A stem links the pressing disc of a fruit press to its lever. Datum: the disc's axis at its top face, which is flat over a 23 mm circle.

- Weld to that flat.
- Turn on a 5 mm pin 57.9 mm up and 2.5 mm toward the lever's hinge, between ears 13.4 mm apart.
- Limit its own swing to 7° with the disc toward the hinge and 1° the other way. The stops are the edges of two windows in a plate 19.5 to 21 mm above the pin. They lie 8 mm to the hinge side of the pin and 5.5 mm to the other. The windows start 3.5 mm either side of the middle plane.
- Carry 568 N, up to 15 mm off the disc's centre.
- Touches acid food and goes in the dishwasher.
- One per press, 100,000 presses a year.

Off-centre food governs: 568 N × 15 mm = 8.5 N m. I use a channel of 1.5 mm 316 stainless, 13 mm wide, made in a progressive die. At its waist it is 8 mm deep, and bending plus thrust comes to about 210 MPa, against the 205 MPa yield that annealed 316 is sure to have. That leaves no margin, and the corner where the web ends will see more: there the two sides stand alone, 10 mm deep, with their middle 20.5 mm from food that lies off-centre away from the hinge, and reach about 250 MPa. In annealed strip the stem as drawn can therefore bend for good under its rated load. Before it is made, the strip must be changed to temper-rolled 316 with a yield of at least 350 MPa. The weld softens it only at the foot, where the stress stays under 100 MPa.

Toward the disc the sides widen to 12.5 mm, for a longer weld on the flat. A narrow rib, 1.2 mm high, stiffens the web and stays clear of the bends.

The web ends below the pin, but the two sides run on 22.5 mm above it, as a post through the plate's windows. That makes the stops part of the same pressing. The post's edges lean 7° and 1°, so each stands upright, flat against its window, at the end of the swing.

The model, in CadQuery:

```python
"""Stem. The brief's datum is at (0, 0, STEM_Z), 57.1 mm above the origin here; the lever's hinge lies toward -X."""

from math import cos, radians, sin
import cadquery as cq

FLOOR_Z = 48
CROWN_H = 6
RIB_H = 1
PIVOT = (-2.5, 115)
PIN_HOLE = 5.15
DISC_T = 2
DISC_Z = FLOOR_Z + 1.1 * RIB_H  # underside of the disc's rim, with the press shut
STEM_T, STEM_W, STEM_FRONT, STEM_BACK = 1.5, 13, 2.5, -5.5
STEM_Z = DISC_Z + CROWN_H + DISC_T
STEM_WEB, STEM_WAIST = (STEM_Z, 109), (74, 94)
BEAD_Z, BEAD_W, BEAD_H = (68, 104), 1.6, 1.2  # the rib is narrow, to clear the bends
HEEL_X = -10  # the sides widen toward the weld
POST_L, POST_FRONT, POST_BACK = 22.5, 5.5, 8  # from the pin: the stem's post plays in two windows of the plate above it
SWING = (-7, 1)  # degrees; minus takes the disc toward the lever's hinge

HALF = STEM_W / 2
ROOT = STEM_FRONT - 2 * STEM_T  # where the bends end and the flat sides begin


def polar(centre, r, angle):
    return centre[0] + r * cos(radians(angle)), centre[1] + r * sin(radians(angle))


def stem_side():
    """A side of the stem with its post, whose edges stand upright at the ends of the swing."""
    def post(side, up, swing):
        return polar(polar(PIVOT, side, -swing), up, 90 - swing)

    # corners (x, z, radius)
    corners = [
        (HEEL_X, STEM_Z, 0),
        (ROOT, STEM_Z, 0),
        (ROOT, STEM_WEB[1] + 1.5, 0.8),
        (*post(POST_FRONT, -2, SWING[0]), 2),
        (*post(POST_FRONT, POST_L, SWING[0]), 1),
        (*post(-POST_BACK, POST_L, SWING[1]), 1),
        (*post(-POST_BACK, -7, SWING[1]), 10),
        (STEM_BACK, STEM_WAIST[1], 20),
        (STEM_BACK, STEM_WAIST[0], 20),
    ]
    side = (
        cq.Workplane("XZ", origin=(0, HALF, 0))
        .polyline([(x, z) for x, z, _ in corners])
        .close()
        .extrude(STEM_T)
    )
    for x, z, r in corners:
        if r:
            corner = cq.selectors.NearestToPointSelector((x, HALF - STEM_T / 2, z))
            side = side.edges("|Y").edges(corner).fillet(r)
    return side


def stem_web():
    """The web with its two bends, reaching a little way into the sides."""
    end = ROOT - 0.5
    inner = HALF - STEM_T
    flat = HALF - 2 * STEM_T
    return (
        cq.Workplane("XY", origin=(0, 0, STEM_WEB[0]))
        .moveTo(end, HALF)
        .lineTo(ROOT, HALF)
        .tangentArcPoint((STEM_FRONT, flat), relative=False)
        .lineTo(STEM_FRONT, -flat)
        .tangentArcPoint((ROOT, -HALF), relative=False)
        .lineTo(end, -HALF)
        .lineTo(end, -inner)
        .lineTo(ROOT, -inner)
        .tangentArcPoint((STEM_FRONT - STEM_T, -flat), relative=False)
        .lineTo(STEM_FRONT - STEM_T, flat)
        .tangentArcPoint((ROOT, inner), relative=False)
        .lineTo(end, inner)
        .close()
        .extrude(STEM_WEB[1] - STEM_WEB[0])
    )


def bead(x):
    return (
        cq.Workplane("YZ", origin=(x, 0, sum(BEAD_Z) / 2))
        .slot2D(BEAD_Z[1] - BEAD_Z[0] + 2 * BEAD_H, BEAD_W + 2 * BEAD_H, 90)
        .extrude(BEAD_H, taper=45)
    )


side = stem_side()
pin_hole = (
    cq.Workplane("XZ", origin=(PIVOT[0], 0, PIVOT[1]))
    .circle(PIN_HOLE / 2)
    .extrude(20, both=True)
)

result = (
    stem_web()
    .union(side)
    .union(side.mirror("XZ"))
    .union(bead(STEM_FRONT))
    .cut(bead(STEM_FRONT - STEM_T))
    .cut(pin_hole)
)
```
